- Gives a snowboard binding screw a steel thread inside a wooden core.
- Thread M6 x 1, open at the top, with at least three full turns.
- Datum: underside of the core, z = 0; core top at z = 7.2. Glass below and above.
- The upper plies have an 8 mm opening on the insert's axis and should lap its rim, to seal it.
- It goes in from below, before the ski is pressed. Neighbours stand 25.4 mm apart in a row, with at least 5 mm of wood wanted between their seats.
- Load: 450 N upward pull, plus the screw's tightening torque. The wood should see no more than 3 MPa.
- No water may pass through to the wood.
- Wet, -30 to 40 °C.
- 34 in each board: 51,000 a year.

At 51,000 a year, cold heading pays: the blank is cupped, headed and tapped with almost no waste. Stainless 304 stands the wet.

The foot is 19 mm across and 1.2 mm thick. Less the barrel's bore it bears on 207 mm² of wood, so 450 N gives 2.2 MPa. Two flats 17 mm apart key it against the screw's torque.

The barrel is 9 mm in diameter, so the plies with their 8 mm opening lap its rim by 0.5 mm all round. It fills the core's 7.2 mm height.

The bore is blind and leaves a 0.6 mm floor, which keeps water out. It is 6.6 mm deep. The thread stops 1.5 mm above its end as room for the tap, and the tap's lead takes another 1.5 mm. That leaves 3.6 full turns.

The model, in FreeCAD:

```python
"""Binding insert."""

import FreeCAD as App
import Part
from FreeCAD import Vector

BASE_T = 1.2
CORE_T = 7.2
RUBBER_T = 0.2
FLANGE_T, TIE_T = 0.5, 0.35
LOWER_T = FLANGE_T + RUBBER_T
TIE_Z = BASE_T + LOWER_T
CORE_Z = TIE_Z + TIE_T
DECK_Z = CORE_Z + CORE_T
BARREL = 9
FOOT_T = 1.2
INSERT_FLOOR = 0.6
THREAD_RUNOUT = 1.5
POCKET_L = 20
INSERT = dict(thread=6, pitch=1, foot=19, flats=17, z=CORE_Z, top=DECK_Z, opening=8)  # the deck plies lap its rim


def thread_depth(kind):
    return kind["top"] - kind["z"] - INSERT_FLOOR - THREAD_RUNOUT * kind["pitch"]


kind = INSERT

height = kind["top"] - kind["z"]
foot = Part.makeCylinder(kind["foot"] / 2, FOOT_T).common(
    Part.makeBox(kind["flats"], POCKET_L, FOOT_T, Vector(-kind["flats"] / 2, -POCKET_L / 2, 0))
)
barrel = Part.makeCylinder(BARREL / 2, height)
bore = Part.makeCylinder((kind["thread"] - kind["pitch"]) / 2, height - INSERT_FLOOR, Vector(0, 0, INSERT_FLOOR))
thread = Part.makeCylinder(kind["thread"] / 2, thread_depth(kind), Vector(0, 0, height - thread_depth(kind)))

result = foot.fuse(barrel).cut(bore).cut(thread).removeSplitter()
Part.show(result)
```
